Body of a mini servo, between top case and cover. X and Y start at mid-body, Z at the base; millimetres. Outline 35.5×15, seams at Z 1.9 and 16.8. Four 1.6 screws pass at 32.2×11.7. From below come a flat-sided motor (15.5×12×14, X 8.7, face Z 16, nose 4.7×1.5, pinion 3.45 wide up to Z 19), a 10 mm potentiometer (X -6.25, face Z 15.9, nose 4×0.9, 2.5 shaft upward, ears screwed at Z 12.1, 6.8 off-axis, 40°/220°) and a board (X -15.7 to 0.6, 12.4 wide, both corners at X -15.7 notched 1.5×2.3 for the screw posts, Z 3.85 to 4.65). A 6×3 lead sleeve leaves at X -17.75. On top, hold 1.2 pins: X 2.25, foot Z 16.45; X 9, foot Z 20.6. The first gear, 10.55 wide, turns on the former from Z 17.77. The second gear's hollow, over the latter, is 6 wide at Z 19.07 and 3.1 at 22.17. The output gear, bore 4.44, sits at X -6.25, Z 20.82, pushing sideways with 58 N. 100,000 yearly.

Everything hangs from one deck, 1.2 mm thick, so one moulding sets all the gear centres at the lower ends of their axes. I mould it in glass-filled nylon for stiffness at this volume, with 0.5 degree draft on the outer walls, gated on the end wall over the lead's notch and off the seam.

The second pin stands almost over the motor's pinion. A hollow bridge carries it: its underside is at Z 19.3, 0.3 mm over the pinion, and its top at 22.1, which gives the pin a hole 1.5 mm deep. It tapers from 5.3 to 2.5 mm to fit the gear's hollow, and is cut away 0.2 mm beyond the first gear's tips so that this gear can mesh with the motor's pinion.

The output turns on a 4.4 mm stub with 0.04 mm of play. The column below it is 5.9 mm thick, which clears the first gear by about 0.27 mm. The stub is hollow for the potentiometer's shaft. Ribs tie that sensor's screw bosses to the side walls. The lead notch is 2.6 mm high and squeezes the sleeve.

CAD program (CadQuery, mm):

```python
"""Middle case. The body: gear deck above, motor pocket and electronics bay below."""

import math
import cadquery as cq

LENGTH = 35.5
WIDTH = 15
CORNER_R = 0.7
DRAFT = 0.5
WALL, BAY_WALL, INNER_R, BAY_END_X = 1, 1.1, 0.3, 2
COVER_SEAM, TOP_SEAM = 1.9, 16.8
RIM_PLAY = 0.03
SCREW_PITCH = (32.2, 11.7)
SCREW_D = 1.6
POT_SCREW = 5
PILOT_D, CLEAR_D, POST_R = 1.35, 1.8, 1.6
WHEEL_1_TIP_D = 10.55
OUTPUT_X, OUTPUT_CENTRES, MOTOR_CENTRES, PIN_CENTRES = -6.25, 8.5, 6.45, 6.75
MIDDLE_X = OUTPUT_X + OUTPUT_CENTRES
MOTOR_X, END_X = MIDDLE_X + MOTOR_CENTRES, MIDDLE_X + PIN_CENTRES
PIN_D = 1.2
PIN_PRESS_D = PIN_D - 0.014
SEAT_PLAY = 0.04
LEAD_IN, EDGE_BREAK = 0.3, 0.15  # the second where a land is too narrow for the first
END_PLAY, PASSING, END_ROOM = 0.07, 0.45, 0.1  # at each thrust face; between wheels, of which end play takes 0.21; beyond pins and noses
DECK_UNDER, DECK_TOP, RIB_TOP, PIN_BOSS_TOP, RIM_TOP, RIM_W = 16, 17.2, 17.5, 17.7, 18, 0.8
MIDDLE_PIN_Z = 16.45
END_PIN_Z = 20.6
PIN_BOSS_D = 3
BRIDGE_BOSS_D = 2.5
GEAR_1_FACE = 0.85
GEAR_2_FACE = 1.3
GEAR_1_Z = PIN_BOSS_TOP + END_PLAY
GEAR_2_Z = GEAR_1_Z + GEAR_1_FACE + PASSING
OUTPUT_Z = GEAR_2_Z + GEAR_2_FACE + PASSING
BRIDGE_FOOT_D, BRIDGE_D, BRIDGE_BORE, BRIDGE_UNDER, BRIDGE_TOP = 7, 5.3, 3.75, 19.3, 22.1
SUPPORT_D, STUB_D, STUB_TOP = 5.9, 4.4, 23.3
MOTOR_D = 15.5
MOTOR_FLATS = 12
MOTOR_EDGE_R = 0.7
MOTOR_NOSE = (4.7, 1.5)
MOTOR_PLAY = 0.06
POT_H = 5
POT_BUSH = (4, 0.9)
POT_SHAFT_D = 2.5
POT_EAR_R, POT_EAR_ANGLE, POT_EAR_T = 6.8, 40, 1.2
POT_Z = DECK_UNDER - END_ROOM - POT_H
LEAD_D = 1.3
RELIEF_SIZE = (6, 3)
NOTCH_SIZE = (RELIEF_SIZE[0], RELIEF_SIZE[1] - 0.4)
LEAD_Z = COVER_SEAM + NOTCH_SIZE[1] / 2
BOARD_X = (-15.7, 0.6)
BOARD_T = 0.8
BOARD_Z = LEAD_Z + LEAD_D / 2
BOARD_RIB_X, BOARD_RIB_W, BOARD_GRIP_Y = (-13.3, -3.8), 0.9, 5.5
MOTOR_PAD = (-0.9, 3.4)
BASE = (True, True, False)
SLOPE = math.tan(math.radians(DRAFT))
SCREWS = [(sx * SCREW_PITCH[0] / 2, sy * SCREW_PITCH[1] / 2) for sx in (-1, 1) for sy in (-1, 1)]
POT_EARS = [(s * POT_EAR_R * math.cos(math.radians(POT_EAR_ANGLE)), s * POT_EAR_R * math.sin(math.radians(POT_EAR_ANGLE))) for s in (-1, 1)]


def level(z, x=0):
    return cq.Workplane("XY", origin=(x, 0, z))


def rounded(length, width, r):
    return cq.Sketch().rect(length, width).vertices().fillet(r)


def screw_post(wall):
    """The plan of a screw post, whose inner corner is round about the screw."""
    side = 4 * POST_R + 2 * (wall - WALL)
    return rounded(side, side, POST_R + wall - WALL)


def inside_corners(wall):
    """The plan of a room within the case's walls, less the four screw posts."""
    return (
        cq.Sketch()
        .rect(LENGTH - 2 * wall, WIDTH - 2 * wall)
        .rarray(SCREW_PITCH[0] + 2 * POST_R, SCREW_PITCH[1] + 2 * POST_R, 2, 2)
        .face(screw_post(wall), mode="s")
        .reset()
    )


def turned(points, x=0, y=0):
    """A half section in radius and Z, revolved about the upright at x, y."""
    return cq.Workplane("XZ", origin=(x, y, 0)).polyline(points).close().revolve(360, (0, 0), (0, 1))


def socket_hole(d, mouth, floor, x=0, lead_in=LEAD_IN):
    """A blind hole with a lead-in at its mouth."""
    return turned([(0, mouth), (d / 2 + lead_in, mouth), (d / 2, mouth + math.copysign(lead_in, floor - mouth)), (d / 2, floor), (0, floor)], x)


def motor_plan(play=0.0):
    """The flat-sided outline of the motor's can."""
    r, y = MOTOR_D / 2 + play, MOTOR_FLATS / 2 + play
    x = math.sqrt(r**2 - y**2)
    return (
        cq.Sketch()
        .arc((x, -y), (r, 0), (x, y))
        .segment((x, y), (-x, y))
        .arc((-x, y), (-r, 0), (-x, -y))
        .segment((-x, -y), (x, -y))
        .assemble()
        .vertices()
        .fillet(1.5)
    )


depth = DECK_UNDER - COVER_SEAM
pocket_play = MOTOR_PLAY + depth * SLOPE
pocket = (
    level(COVER_SEAM, MOTOR_X)
    .placeSketch(motor_plan(pocket_play))
    .extrude(depth, taper=DRAFT)
    .faces(">Z")
    .edges()
    .fillet(MOTOR_EDGE_R - 0.1)
)
# Lead-ins on both flats
pocket = pocket.union(
    level(COVER_SEAM, MOTOR_X)
    .rect(MOTOR_D / 2 + 1, MOTOR_FLATS + 2 * (pocket_play + LEAD_IN))
    .extrude(3 * LEAD_IN, taper=30)
)

# The bay's room, less two screw posts and the wall around the motor
bay_start_x = BAY_WALL - LENGTH / 2
bay_posts = [(-SCREW_PITCH[0] / 2 - POST_R, s * (SCREW_PITCH[1] / 2 + POST_R)) for s in (-1, 1)]
bay = (
    level(COVER_SEAM, (bay_start_x + BAY_END_X) / 2)
    .rect(BAY_END_X - bay_start_x, WIDTH - 2 * BAY_WALL)
    .extrude(depth, taper=DRAFT)
    .cut(level(COVER_SEAM).pushPoints(bay_posts).placeSketch(screw_post(BAY_WALL)).extrude(depth, taper=-DRAFT))
    .cut(level(COVER_SEAM, MOTOR_X).circle(MOTOR_D / 2 + pocket_play + RIM_W).extrude(depth, taper=-DRAFT))
)
bay = bay.faces(">Z").edges().fillet(INNER_R)

# It carries the end pin over the motor's pinion, and is open toward gear 1
section = [(0, DECK_TOP), (BRIDGE_FOOT_D / 2, DECK_TOP), (BRIDGE_D / 2, BRIDGE_UNDER), (BRIDGE_BOSS_D / 2, BRIDGE_TOP), (0, BRIDGE_TOP)]
bridge = turned(section, END_X).cut(
    level(DECK_TOP, MIDDLE_X).circle(WHEEL_1_TIP_D / 2 + 0.2).extrude(BRIDGE_TOP - DECK_TOP)
)

case = (
    level(COVER_SEAM)
    .placeSketch(rounded(LENGTH, WIDTH, CORNER_R))
    .extrude(TOP_SEAM - COVER_SEAM, taper=DRAFT)
)
# Gear deck, whose rim centres the top case
case = case.union(level(TOP_SEAM).placeSketch(inside_corners(WALL + RIM_PLAY)).extrude(RIM_TOP - TOP_SEAM))
case = case.faces(">Z").edges().chamfer(LEAD_IN)
case = case.cut(level(DECK_TOP).placeSketch(inside_corners(WALL + RIM_PLAY + RIM_W)).extrude(RIM_TOP - DECK_TOP))
# Ribbed support for the output gear, which stands on its shoulder and turns on its stub
seat = OUTPUT_Z - END_PLAY
support = [(0, DECK_TOP), (SUPPORT_D / 2 + 1, DECK_TOP), (SUPPORT_D / 2 + 1, RIB_TOP), (SUPPORT_D / 2, RIB_TOP), (SUPPORT_D / 2 - 0.05, seat), (STUB_D / 2, seat),
           (STUB_D / 2, STUB_TOP - LEAD_IN), (STUB_D / 2 - LEAD_IN, STUB_TOP), (0, STUB_TOP)]
case = (
    case.union(level(DECK_TOP, OUTPUT_X).box(RIM_W, WIDTH - 2 * WALL - RIM_W, RIB_TOP - DECK_TOP, centered=BASE))
    .union(turned(support, OUTPUT_X))
    .union(level(DECK_TOP, MIDDLE_X).circle(PIN_BOSS_D / 2).extrude(PIN_BOSS_TOP - DECK_TOP))
    .union(bridge)
)
# Motor pocket, and the bay for potentiometer and board
board_top = BOARD_Z + BOARD_T
case = (
    case.cut(pocket)
    .cut(bay)
    .cut(
        level(COVER_SEAM, BOARD_X[1] + 0.6)
        .rect(4, 2 * MOTOR_PAD[1] + 1.6)
        .extrude(board_top + 0.2 - COVER_SEAM, taper=2 * DRAFT)
    )
)
# Ribs that the board lies against, drawn at their roots
rib_h = DECK_UNDER - board_top
case = case.union(
    level(DECK_UNDER)
    .pushPoints([(x, s * (BOARD_GRIP_Y + WALL / 2)) for x in BOARD_RIB_X for s in (-1, 1)])
    .rect(BOARD_RIB_W + 2 * rib_h * SLOPE, WALL + 2 * rib_h * SLOPE)
    .extrude(-rib_h, taper=DRAFT)
)
# Bosses for the potentiometer's screws, each tied to its side wall by a rib
ear_z = POT_Z + POT_EAR_T
for x, y in POT_EARS:
    tie = WIDTH / 2 - WALL / 2 - abs(y)
    case = case.union(
        level(ear_z).pushPoints([(OUTPUT_X + x, y)]).circle(POST_R).extrude(DECK_UNDER - ear_z, taper=-DRAFT)
    ).union(
        level(ear_z)
        .pushPoints([(OUTPUT_X + x, y + math.copysign(tie / 2, y))])
        .rect(RIM_W, tie)
        .extrude(DECK_UNDER - ear_z, taper=-DRAFT)
    )
pilot_end = ear_z + POT_SCREW + 0.5 - POT_EAR_T
pilot = [(0, ear_z), (SCREW_D / 2, ear_z), (PILOT_D / 2, ear_z + 0.4), (PILOT_D / 2, pilot_end), (0, pilot_end)]
for x, y in POT_EARS:
    case = case.cut(turned(pilot, OUTPUT_X + x, y))
# Seats for the noses of potentiometer and motor, and the ways through the deck
shaft_way = [(0, DECK_UNDER), (POT_SHAFT_D / 2 + 0.2, DECK_UNDER), (POT_SHAFT_D / 2 + 0.1, STUB_TOP), (0, STUB_TOP)]
case = (
    case.cut(socket_hole(POT_BUSH[0] + SEAT_PLAY, DECK_UNDER, DECK_UNDER + POT_BUSH[1], OUTPUT_X))
    .cut(turned(shaft_way, OUTPUT_X))
    .cut(socket_hole(MOTOR_NOSE[0] + SEAT_PLAY, DECK_UNDER, DECK_UNDER + MOTOR_NOSE[1] + END_ROOM, MOTOR_X))
    .cut(level(DECK_UNDER, MOTOR_X).circle(BRIDGE_BORE / 2).extrude(BRIDGE_UNDER - DECK_UNDER))
)
# Blind holes, to whose floors the gear pins are pressed
for x, mouth, floor in ((MIDDLE_X, PIN_BOSS_TOP, MIDDLE_PIN_Z), (END_X, BRIDGE_TOP, END_PIN_Z)):
    case = case.cut(socket_hole(PIN_PRESS_D, mouth, floor, x, EDGE_BREAK))
# Screw passages, and the notch for the lead
case = case.cut(
    level(COVER_SEAM)
    .pushPoints(SCREWS)
    .circle(CLEAR_D / 2 + (TOP_SEAM - COVER_SEAM) * SLOPE)
    .extrude(TOP_SEAM - COVER_SEAM, taper=DRAFT)
).cut(level(COVER_SEAM, -LENGTH / 2).box(4, *NOTCH_SIZE, centered=BASE))

result = case
```
